- One of two plates that hold a 5 ml syringe as a swivelling cylinder; three cylinders a kit, 30,000 plates a year.
- Datum: the swivel, a fixed nylon sleeve 5 mm across; x along the barrel toward the rod.
- The barrel's axis runs at y = 12. It is 13.7 mm outside.
- The barrel's flange is 2.2 mm thick and 15.8 mm wide, centred at x = 69.5. Its wings pass through both plates.
- An end plate at x = 0 has a tab 3 mm thick and 7 mm high, centred on the barrel's axis.
- The plates' inner faces are 14 mm apart; neighbours run 10.25 mm from the middle.
- The rod pushes with up to 18 N and is drawn back with up to 10 N, shared by both plates.
- The syringe has to be replaceable.

Only 3.25 mm is free beside the barrel, so the plate is 3 mm plywood, laser-cut, with 0.25 mm left to turn in.

A 13 mm strip follows the barrel, and a short foot brings the eye down to the swivel. With 9 N a plate at a 12 mm offset, the 9 mm foot bends with 108 N mm, or under 3 MPa. The eye is 5.2 mm, a running fit on the sleeve.

At the other end the head widens to 22 mm, so about 3 mm of wood surrounds the flange's 16.1 x 2.5 mm slot. Suction drags the flange against the front strip: 5 N in the middle of 16 mm gives about 5 MPa.

The slot for the end plate is 0.1 mm tight. The plates push on dry, and the neighbours keep them from spreading; taken out of the arm, they pull apart and free the syringe.

The model, in build123d:

```python
"""Cradle side. About its pivot; the barrel lies along x."""

from typing import NamedTuple
from build123d import *

T = 3
TAB_PLAY = 0.15  # a slot is this much over its tab, and white glue fills it
DRY_GRIP = 0.1  # a plate that shuts a syringe in is pushed dry on its tabs, and pulls off again
FLANGE_PLAY = 0.3  # round a syringe's flange or thumb pad in its slot
SLEEVE_HOLE = 5.2
CORNER = 2


class Syringe(NamedTuple):
    """Along x from the middle of the flange; the plunger comes out toward +x."""
    bore: float
    outside: float
    length: float  # flange to shoulder
    span: float  # over the flange's wings
    width: float  # across the flange
    pad: float  # thumb pad
    piston: float  # length of the rubber piston


WORKING = Syringe(bore=12.45, outside=13.7, length=67, span=25, width=15.8, pad=14.5, piston=7)  # 5 ml
FLANGE_T = 2.2
CRADLE_L, CRADLE_W, CRADLE_OFFSET = 69.5, 13, 12  # pivot to flange; the pivot lies off the barrel's axis
HEAD_L, HEAD_W, EYE_R = 8, 22, 4.5
LINK_TAB = 7


def corners(sketch, *points):
    """The sketch's vertices that lie nearest to these points."""
    return [sketch.vertices().sort_by_distance((x, y, 0))[0] for x, y in points]


def mortise(along, across=T, rotation=0, play=TAB_PLAY):
    """The slot that takes a tab or a flange."""
    with BuildSketch(mode=Mode.PRIVATE) as slot:
        Rectangle(along + play, across + play, rotation=rotation)
    return slot.sketch


with BuildPart() as side:
    with BuildSketch() as outline:
        with Locations((-EYE_R, CRADLE_OFFSET)):
            Rectangle(CRADLE_L + EYE_R, CRADLE_W, align=(Align.MIN, Align.CENTER))
        with Locations((CRADLE_L, CRADLE_OFFSET)):
            RectangleRounded(HEAD_L, HEAD_W, CORNER)
        Rectangle(2 * EYE_R, CRADLE_OFFSET, align=(Align.CENTER, Align.MIN))
        Circle(EYE_R)
        fillet(corners(outline, (-EYE_R, CRADLE_OFFSET + CRADLE_W / 2), (EYE_R, CRADLE_OFFSET - CRADLE_W / 2)), CORNER)
        Circle(SLEEVE_HOLE / 2, mode=Mode.SUBTRACT)
        with Locations((0, CRADLE_OFFSET)):
            add(mortise(LINK_TAB, rotation=90, play=-DRY_GRIP), mode=Mode.SUBTRACT)
        with Locations((CRADLE_L, CRADLE_OFFSET)):
            add(mortise(WORKING.width, FLANGE_T, rotation=90, play=FLANGE_PLAY), mode=Mode.SUBTRACT)
    extrude(amount=T)

result = side.part
```
